- Joins a toy quadcopter's propeller to its steel shaft. Zero is the top face of the shaft's upper bush.
- The shaft stands 6.7 above zero. It is 1.47 thick up to 3.1 and 1.35 from there on, with a knurled tip. The seat goes on from above and stays for good.
- The propeller's underside must sit at 3.7. Its hub is 14 high and 5 across at the foot.
- Users change propellers with a small screwdriver: one 1.4 x 5 tapping screw goes down through the hub.
- The propeller must not slip under 5 N mm, the peak torque in flight, or pull off under 0.4 N of lift.
- A crash pushes with 10 N sideways, 16.7 above zero.
- 800,000 a year.

The piece is pressed on at one end and unscrewed many times at the other, so I choose acetal, which is tough and grips well, and mould it.

A collar 3.8 mm across and 3.7 mm long sets the propeller's height. Its stepped bore is 0.02 mm under the shaft's two diameters, and a lead-in starts it straight.

Above the collar a slightly tapered neck, about 3.2 mm across, centres the hub. The top 2.8 mm have two flats 2.6 mm apart that carry the torque; 5 N mm presses them with only about 5 MPa. The end is chamfered so that the propeller finds its place.

The screw's 1.1 mm pilot hole stops 0.9 mm above the shaft. The seat is weakest at the shaft's end, where the steel inside stops: 10 N × 10 mm on 2.95 mm³ gives 34 MPa, about half of what acetal bears.

CAD program (build123d, mm):

```python
"""Propeller seat. Here z = 0 is the propeller's underside, 3.7 above the top face of the upper bush."""

from math import radians, tan
from build123d import *

DRAFT = 1.0  # degrees, where a peg is given no draft of its own; all of this part's are
LEAD_IN = 0.25  # the chamfer at the mouth of a bore
TOWER_TOP = 31.8
GEAR_Z = 9.2
BUSH_BORE = 1.5
BUSH_PROUD = 0.2
BUSH_PLAY = 0.03
SHAFT_D = BUSH_BORE - BUSH_PLAY
SHAFT_L = 29.5
SHAFT_TIP_D, SHAFT_TIP_L = 1.35, 3.6  # stepped down, so that its knurl passes the bushes
COLLAR_D, COLLAR_L, SEAT_D, SEAT_L, SEAT_FLATS = 3.8, 3.7, 3.1, 8.8, 2.6
HUB_Z = TOWER_TOP + BUSH_PROUD + COLLAR_L


def slope(angle):
    return tan(radians(angle))


def slab(x0, x1, y0, y1, z0, z1):
    return Solid.make_box(abs(x1 - x0), abs(y1 - y0), abs(z1 - z0), Plane((min(x0, x1), min(y0, y1), min(z0, z1))))


def peg(at, d, z0, z1, draft=DRAFT):
    """A boss or bore that is d across at z0 and narrows by its draft toward z1."""
    place, high = Plane((at[0], at[1], z0), z_dir=(0, 0, z1 - z0)), abs(z1 - z0)
    return Solid.make_cone(d / 2, d / 2 - high * slope(draft), high, place) if draft else Solid.make_cylinder(d / 2, high, place)


def pilot(at, d, mouth, floor):
    """The cored hole for a tapping screw of diameter d; a deep one has draft."""
    deep = abs(floor - mouth) > 6
    return peg(at, round(0.8 * d, 1) + 0.05 * deep, mouth, floor, 0.7 * deep)


def mouth(at, d, z, inward, size=LEAD_IN):
    """The lead-in of a bore of diameter d that opens at z and runs up (1) or down (-1) from there."""
    return peg(at, d + 2 * size, z, z + inward * (size + 0.1), 45)


def keyed(d, flats, z0, z1):
    """The seat's upper part, with a flat each side."""
    return peg((0, 0), d, z0, z1, 0) & slab(-d, d, -flats / 2, flats / 2, z0, z1)


with BuildPart() as seat:
    add(peg((0, 0), COLLAR_D, 0, -COLLAR_L, 0.6))
    add([peg((0, 0), SEAT_D + 0.1, 0, SEAT_L - 2.8, 0.55), keyed(SEAT_D - 0.05, SEAT_FLATS, SEAT_L - 2.8, SEAT_L) & peg((0, 0), SEAT_FLATS - 0.1, SEAT_L, 0, -30)])
    end = GEAR_Z + SHAFT_L - HUB_Z
    add([peg((0, 0), SHAFT_D - 0.02, -COLLAR_L, end - SHAFT_TIP_L + 0.3, 0), peg((0, 0), SHAFT_TIP_D - 0.02, -COLLAR_L, end, 0), mouth((0, 0), SHAFT_D - 0.02, -COLLAR_L, 1)], mode=Mode.SUBTRACT)
    add(pilot((0, 0), 1.4, SEAT_L, end + 0.9), mode=Mode.SUBTRACT)

result = seat.part
```
